- Holds a motor's front cover, housing and rear cover together; four share the joint.
- Datum: the seat under the head. The front cover's M3 thread starts 80.5 mm away and is 5.4 mm deep.
- On the way it passes a 3.4 mm hole, then a long 3.6 mm hole.
- The seat lies in a notch 7.4 mm wide and 4.5 mm below the rear face, which another cover closes. It is tightened from behind.
- Clamp force about 1,170 N when cold, from 0.7 N m.
- The clamped parts are aluminium and warm from 20 to 105 °C.
- 120,000 a year.

No common M3 screw is this long, and 120,000 a year justify heading it from wire. The length is 85 mm, which puts 4.5 mm into the thread and leaves 0.9 mm before its end.

Only the last 12 mm is rolled. The shank stays at 2.7 mm, about the thread's pitch diameter, so the blank needs no second size and clears the long hole by 0.45 mm a side.

Heat sets the strength. Cold, 1,170 N over 5.03 mm² is 233 MPa. Aluminium outgrows steel by 11e-6 x 80.5 x 85 = 0.075 mm, which adds up to about 220 MPa. The sum of 450 MPa needs class 8.8, with its 640 MPa yield, so the steel is 23MnB4, hardened. The head is 5.5 x 3 mm with a 2.5 mm hexagon socket, and lies 1.5 mm below the rear face.

The part in FreeCAD (millimetres):

```python
"""Tie screw."""

import math
import FreeCAD as App
import Part
from FreeCAD import Vector

TIE_L = 85
TIE_HEAD, TIE_SOCKET, TIE_SHANK, TIE_ROLLED = (5.5, 3), (2.5, 1.6), 2.7, 12  # head and socket as ISO 4762 M3


def profile(points):
    """Half a section about z, as (radius, z)."""
    corners = [Vector(r, 0, z) for r, z in points]
    return Part.Face(Part.makePolygon(corners + corners[:1]))


def tie_outline(thread):
    """A tie screw from its tip to its crown, as (radius, z)."""
    (head, height), run_out = TIE_HEAD, TIE_ROLLED - TIE_L
    return [(0, -TIE_L), (1.1, -TIE_L), (thread / 2, 0.4 - TIE_L), (thread / 2, run_out), (TIE_SHANK / 2, run_out), (TIE_SHANK / 2, 0),
            (head / 2, 0), (head / 2, height - 0.3), (head / 2 - 0.3, height), (0, height)]


screw = profile(tie_outline(3)).revolve(Vector(0, 0, 0), Vector(0, 0, 1), 360)

corner_radius = TIE_SOCKET[0] / 2 / math.cos(math.pi / 6)
hexagon = [Vector(corner_radius * math.cos(i * math.pi / 3), corner_radius * math.sin(i * math.pi / 3), TIE_HEAD[1]) for i in range(6)]
socket = Part.Face(Part.makePolygon(hexagon + hexagon[:1])).extrude(Vector(0, 0, -TIE_SOCKET[1]))

result = screw.cut(socket)
Part.show(result)
```
